- Supports a robot's hand on the side away from its tilt gear, and holds the bearing of a shaft that runs through the middle.
- Heights count outward from the hand's end face, on the tilt axis.
- Hand: 40 mm bore; six M4 threads on a 49 mm circle.
- Support bearing: 60 × 78 × 10 mm, inner ring 66 mm across, lying on the hand's face.
- Shaft bearing: 8 × 22 × 7 mm, from −5 to 2 mm, held both ways. A gear on the shaft begins at −13 mm.
- Pulley on the shaft: 16 mm hub from 5 mm, 26 mm flange from 12.5 mm; the belt runs from 13.7 mm. The hub's M4 set screw, at 8.75 mm, is tightened after the pulley is on but before the support bearing.
- Loads: 300 N across the support bearing (10 kg at 3 g), 80 N of belt pull on the small one.
- 150 a year.

Two bearings and the hand must share one axis, so the pilot and both bearing seats are turned in one chucking. 7075 keeps the thin places strong at little weight.

The 39.96 mm pilot goes 8 mm into the hand. Above it the 60 mm journal is exactly as long as the support bearing is wide, and a 65 mm rim traps the inner ring against the hand's face. The small bearing sits inside, between a shoulder and a circlip.

Everything ends at 12 mm, below the belt. The screw heads are therefore sunk 4.5 mm, and the middle is opened to 19 mm for the pulley's hub and to 30 mm under its flange. The sinkings come within 1.5 mm of the journal, which I accept at 300 N.

A 2.9 mm hole through the journal lets a key reach the set screw. The support bearing then covers it.

The model, in OpenSCAD:

```openscad
// Trunnion, drawn along the tilt axis: the hand's end face lies at z = 33, and +z points outward.

$fn = 192;
eps = 0.01;

PLAY = 0.04;  // off a pilot or shaft that slides into its seat
SEATED = 0.01;  // on a journal that takes a bearing's turning ring
CLEAR = 4.5;
COUNTERBORE = 8;

PULLEY_HUB = 7.5;
PULLEY_HUB_D = 16;
PULLEY_FLANGE_D = 26;
PULLEY_SEAT = 38;  // z of the hub's end; a belt that runs at its inner flange stays 1.7 clear of the trunnion
SPACER_LENGTH = 3;
HUB_BORE = 40;
HUB_TOP = 33;
TRUNNION_D = 60;
TRUNNION_PCD = 49;
TRUNNION_TOP = 45;
BEARING_608 = [8, 22, 7];  // bore, outside, width
BEARING_6812 = [60, 78, 10];
RECESS = 0.5;
CIRCLIP = [23, 1.1];  // DIN 472: groove, its width

CROSS_TOP = PULLEY_SEAT - SPACER_LENGTH;
CROSS_BEARING = CROSS_TOP - BEARING_608[2];
PULLEY_SCREW_Z = PULLEY_SEAT + PULLEY_HUB / 2;
TRUNNION_HEADS = 4.5;

START = HUB_TOP - 8;
EDGE = 0.4;  // all outer edges are broken
PILOT_D = HUB_BORE - PLAY;
JOURNAL_D = TRUNNION_D + 2 * SEATED;
JOURNAL_TOP = HUB_TOP + BEARING_6812[2];
FLANGE_D = TRUNNION_D + 5;
BORE_D = BEARING_608[1];
WAY_D = PULLEY_HUB_D + 3;
RECESS_D = PULLEY_FLANGE_D + 4;
RECESS_Z = TRUNNION_TOP - 2 * RECESS;

// A solid of revolution about z, from [diameter, z] corners.
module revolved(outline) {
    rotate_extrude()
        polygon([for (p = outline) [p[0] / 2, p[1]]]);
}

module turned() {
    difference() {
        revolved([
            // outside, from start to end
            [PILOT_D - 2 * EDGE, START],
            [PILOT_D, START + EDGE],
            [PILOT_D, HUB_TOP],
            [JOURNAL_D - 2 * EDGE, HUB_TOP],
            [JOURNAL_D, HUB_TOP + EDGE],
            [JOURNAL_D, JOURNAL_TOP],
            [FLANGE_D - 2 * EDGE, JOURNAL_TOP],
            [FLANGE_D, JOURNAL_TOP + EDGE],
            [FLANGE_D, TRUNNION_TOP - EDGE],
            [FLANGE_D - 2 * EDGE, TRUNNION_TOP],
            // inside, from end to start
            [RECESS_D + 2 * EDGE, TRUNNION_TOP],
            [RECESS_D, TRUNNION_TOP - EDGE],
            [RECESS_D, RECESS_Z],
            [WAY_D + 2 * EDGE, RECESS_Z],
            [WAY_D, RECESS_Z - EDGE],
            [WAY_D, CROSS_TOP + EDGE],
            [WAY_D + 2 * EDGE, CROSS_TOP],
            [BORE_D, CROSS_TOP],
            [BORE_D, START + EDGE],
            [BORE_D + 2 * EDGE, START]
        ]);

        // circlip groove
        translate([0, 0, CROSS_BEARING - CIRCLIP[1]])
            cylinder(d = CIRCLIP[0], h = CIRCLIP[1]);
    }
}

difference() {
    turned();

    for (k = [0:5])
        rotate([0, 0, 30 + 60 * k])
            translate([TRUNNION_PCD / 2, 0, 0]) {
                // hand screws
                translate([0, 0, HUB_TOP - eps])
                    cylinder(d = CLEAR, h = TRUNNION_TOP - HUB_TOP + 2 * eps);
                // screw heads
                translate([0, 0, TRUNNION_TOP - TRUNNION_HEADS])
                    cylinder(d = COUNTERBORE, h = TRUNNION_HEADS + eps);
            }

    // way to the set screws
    translate([8, 0, PULLEY_SCREW_Z - 0.25])
        rotate([0, 90, 0])
            cylinder(d = 2.9, h = JOURNAL_D / 2 - 8 + 1);
}
```
